A robot arm with 1.24 m of reach stands on a welded steel pedestal. I need the seat between the pedestal's top plate and the arm's foot.

From the arm's axis: the foot is a ring, 152 mm inside and 198 outside. Four M8 screws on a 170 mm circle, at 45° to the x axis, pass into threads in the top plate. Two 6 mm dowels stand in that plate on the x axis, at 87 mm radius, and locate the foot. A painted cover plate lies round the seat with a 199 mm opening; the foot's underside must be level with its top, 4 mm above the pedestal's plate. A cable connector, 38 mm square, stands in the middle.

The arm's peak moment is 333 N m. Any tilt here shows at the gripper. Sixty a year, one per robot.

Flatness decides this piece. A tilt of 0.1 mm across the 170 mm screw circle becomes 0.7 mm at 1.24 m reach, and a welded pedestal won't stay that flat by itself.

So the seat is a separate ring of S235, laser-cut 5 mm thick and welded to the top plate. It is then faced to 4 mm with the whole pedestal in one set-up. The face is masked during powder-coating, because paint under the foot would creep and let the screws loosen.

The bore is 130 mm, smaller than the foot's 152, so an 11 mm rim lies inside the foot. The weld runs round the bore and stays clear of the seat. The outside is 192 mm, which leaves 3.5 mm to the cover plate.

The screw holes are 9 mm and the dowel holes 6.6 mm. Both only give clearance, since the plate below does the locating.

The model, in build123d:

```python
"""Arm pad. The foot's bare seat. It is welded on the arm plate round its bore, and faced after welding"""

import math
from functools import cache
from build123d import *

CLEAR = {2: 2.4, 2.5: 2.9, 3: 3.4, 4: 4.5, 5: 5.5, 6: 6.6, 8: 9, 10: 11}  # ISO 273 medium
LID_T = 4
ARM_PAD = (192, 130)
FOOT_PCD = 170
FOOT_PIN_R = 87
SUB = Mode.SUBTRACT


def sin(a):
    return math.sin(math.radians(a))


def cos(a):
    return math.cos(math.radians(a))


def circle(d, count, start=0):
    return [(d / 2 * cos(start + 360 * k / count), d / 2 * sin(start + 360 * k / count)) for k in range(count)]


def facing(at, z, x=None):
    """A place at a point, with its z along a direction."""
    return Location(Plane(Vector(at), x_dir=x, z_dir=z))


def level(points, z, up=1):
    return [facing((x, y, z), (0, 0, up), (1, 0, 0)) for x, y in points]


def rod(d, z0, z1, mode=Mode.ADD):
    with Locations((0, 0, (z0 + z1) / 2)):
        Cylinder(d / 2, abs(z1 - z0), mode=mode)


def holes(places, d, depth):
    """Holes that run down the -z of each place."""
    with Locations(*places):
        rod(d, -depth, 0.05, SUB)


@cache
def make_ring(outside, inside, z0, z1):
    with BuildPart() as ring:
        rod(outside, z0, z1)
        rod(inside, z0, z1, SUB)
    return ring.part


FOOT_BOLTS, FOOT_PINS = circle(FOOT_PCD, 4, 45), circle(2 * FOOT_PIN_R, 2)
thick = LID_T

with BuildPart() as pad:
    add(make_ring(*ARM_PAD, 0, thick))
    holes(level(FOOT_BOLTS, thick), CLEAR[8], thick)
    holes(level(FOOT_PINS, thick), CLEAR[6], thick)

result = pad.part
```
